Two 6002 ball bearings (15 x 32 x 9 mm) carry the pinion shaft that lifts a robot's arm. Something must keep their inner rings apart while a screw at the shaft's end clamps them against a shoulder.

- The outer rings are held 18.9 mm apart by a separate sleeve of 28 mm bore. The inner rings need the same distance, or the balls are loaded sideways.
- Shaft diameter 15 mm; inner rings about 20.4 mm outside.
- Clamp force up to 7 kN.
- It turns with the shaft at up to 1,500 rpm and must touch neither the seals nor the outer sleeve.
- Quantity: 600 a year, one in each robot.

Only the length is critical here, so the part is a plain sleeve turned from free-cutting steel: drilled, bored, parted off, and then faced on the parted end to 18.9 mm. That matches the distance between the outer rings only if both sleeves are held to it. At ±0.1 mm each they could differ by 0.2 mm, more than the play in the bearings, and a short inner sleeve would let the screw's force press on the balls. This sleeve is therefore faced to 18.9 ± 0.01 mm, with its ends parallel within 0.01 mm, and the outer sleeve's designer is asked for the same limits; the two then differ by at most 0.02 mm. The model's shape gives only the 18.9 mm length, so a comment beside it gives both limits.

The 15.2 mm bore slides over the 15 mm shaft without locating on it; the end faces do the work. The outside is 20 mm, just under the inner rings' 20.4 mm, so the sleeve bears on nearly the whole ring face. With a 15.5 mm bore it could hang 0.25 mm off centre on the shaft, and its edge would then stand 0.05 mm past the ring, in front of the seal. With 15.2 mm the sleeve hangs at most 0.1 mm off centre, and its edge stays 0.1 mm inside the ring's. It leaves 4 mm all round to the outer sleeve.

The ring section is π/4 × (20² − 15.2²) = 133 mm². At 7 kN that is 53 MPa, low for this steel, so no hardening is needed.

CAD program (build123d, mm):

```python
"""Inner spacer."""

from functools import cache
from build123d import *

HOUSING_LONG = 40
BEARING, END_PLAY, HOUSING_LIP = (15, 32, 9), 0.1, 3  # 6002; the pair lies between the housing's lip and the motor plate


def rod(d, z0, z1, mode=Mode.ADD):
    with Locations((0, 0, (z0 + z1) / 2)):
        Cylinder(d / 2, abs(z1 - z0), mode=mode)


BEARING_STACK = HOUSING_LONG - HOUSING_LIP - END_PLAY
INNER_SPACER = (15.2, 20)  # the bore is close enough to the shaft to keep the edge off the seals
SPACER_LONG = BEARING_STACK - 2 * BEARING[2]  # faced to +/- 0.01, ends parallel within 0.01


@cache
def make_inner_spacer():
    with BuildPart() as sleeve:
        rod(INNER_SPACER[1], 0, SPACER_LONG)
        rod(INNER_SPACER[0], 0, SPACER_LONG, Mode.SUBTRACT)
    return sleeve.part


result = make_inner_spacer()
```
